Carries the complete drive unit under a tugger's pipe base. 300 a year, indoors.

Datum: floor under the vehicle's middle; x rearward. In mm.

- Above: 28 mm cross pipes at x -171 and 141, z 225. Straps at y ±125, each with two M6 screws 54 apart along x, on 3 mm pads.
- Below: drive unit with a flat top, four M8 bolts at x -222 and 95, y ±55.
- Between y ±30, an angle sensor (x -215), cables (x -143) and a hand nut (x -102) need a way up.
- A lead with its plug needs a 35 hole at (-80, -140).
- Sensor brackets: pairs of M5 threads in a face at y -175; 26 apart about x -120, z 176, and 44 apart about x 68, z 165.
- The steered wheels and their guards sweep a 176 radius about x -215. At that radius they reach up to z 148 when raised.
- Loads: 400 N up, 192 N lengthways.

An inverted channel gives a flat top to bolt to and two sides for the sensor brackets. It is folded from one 3 mm S235 sheet, 350 mm wide and 473 mm long, with its top face at z = 208 mm under the pads.

Strength is no problem. With 400 N midway between pipes 312 mm apart, the moment is 31 N m. The two sides alone, at their shallow 46 mm, take it at 15 MPa.

Clearance shapes the sides. They end at z = 162 mm above the swinging wheels, 14 mm clear when these are raised, and go down to 135 mm behind them. One slot, 171 x 60 mm, lets the sensor, cables and hand nut through together.

The bracket threads are pressed-in nuts, since 3 mm of sheet holds too little M5 thread. Laser cutting and two bends need no tooling at 300 a year. The blank is brushed, and the frame is powder coated.

The part in CadQuery (millimetres):

```python
"""Drive frame."""

import cadquery as cq

PIPE = 28
PIPE_R = PIPE / 2
SADDLE_HOLES = 54
SADDLE_PAD = 3
RAIL_Z = 225
CROSS_X = (-171, 141)
SHEET = 3
CLINCH = {5: (6.4, 8.7, 2), 6: (8.7, 11, 4)}  # self-clinching nuts by thread: hole, body, height
FRAME_TOP, FRAME_X, FRAME_Y, FRAME_SADDLE_Y = RAIL_Z - PIPE_R - SADDLE_PAD, (-295, 178), 175, 125
MOUNT_TOP = FRAME_TOP - SHEET
MOUNT_BOLTS = [(x, y) for x in (-222, 95) for y in (-55, 55)]
PLUG_HOLE = 35
SERVICE_HOLE = 60
FRAME_WINDOW = (-233, -62)
MARKER_X, MARKER_SCREW_Z, CODE_X, CODE_SCREW_Z = -120, 176, 68, 165
MARKER_SCREWS = 26
CODE_SCREWS = 44
SIDES = (-1, 1)
BEND = 1.25 * SHEET  # inside bend radius


def block(width, top, radius):
    """A long block from z = 100 up to top, with its upper long edges rounded."""
    return (
        cq.Workplane("XY", origin=(0, 0, 100))
        .box(800, width, top - 100, centered=(True, True, False))
        .edges("|X and >Z")
        .fillet(radius)
    )


FRAME_SADDLES = [(x, s * FRAME_SADDLE_Y) for x in CROSS_X for s in SIDES]
MARKER_HOLES = [(MARKER_X + s * MARKER_SCREWS / 2, MARKER_SCREW_Z) for s in SIDES]
CODE_HOLES = [(CODE_X + s * CODE_SCREWS / 2, CODE_SCREW_Z) for s in SIDES]
SIDE_CABLE_HOLE = (-80, -140)

front, rear = FRAME_X
side = (
    cq.Workplane("XZ")
    .polyline([(front, 220), (front, 162), (-92, 162), (-70, 135), (105, 135), (rear, 180), (rear, 220)])
    .close()
    .extrude(2 * FRAME_Y, both=True)
    .edges("|Y")
    .edges(cq.selectors.BoxSelector((-100, -10, 130), (rear + 10, 10, 190)))
    .fillet(10)
    .edges("|Y and <X")
    .edges("<Z")
    .fillet(8)
)

frame = (
    block(2 * FRAME_Y, FRAME_TOP, BEND + SHEET)
    .cut(block(2 * (FRAME_Y - SHEET), MOUNT_TOP, BEND))
    .intersect(side)
)

frame = (
    frame.copyWorkplane(cq.Workplane("XY", origin=(0, 0, FRAME_TOP)))
    .pushPoints(MOUNT_BOLTS)
    .hole(9, SHEET)
    .pushPoints([(x + s * SADDLE_HOLES / 2, y) for x, y in FRAME_SADDLES for s in SIDES])
    .hole(6.6, SHEET)
    .pushPoints([SIDE_CABLE_HOLE])
    .hole(PLUG_HOLE, SHEET)
    # room for the angle sensor, the cables and the front wing nut
    .pushPoints([(sum(FRAME_WINDOW) / 2, 0)])
    .slot2D(FRAME_WINDOW[1] - FRAME_WINDOW[0], SERVICE_HOLE)
    .cutBlind(-SHEET)
)

frame = (
    frame.copyWorkplane(cq.Workplane("XZ", origin=(0, -FRAME_Y, 0)))
    .pushPoints(MARKER_HOLES + CODE_HOLES)
    .hole(CLINCH[5][0], SHEET)
)

result = frame
```
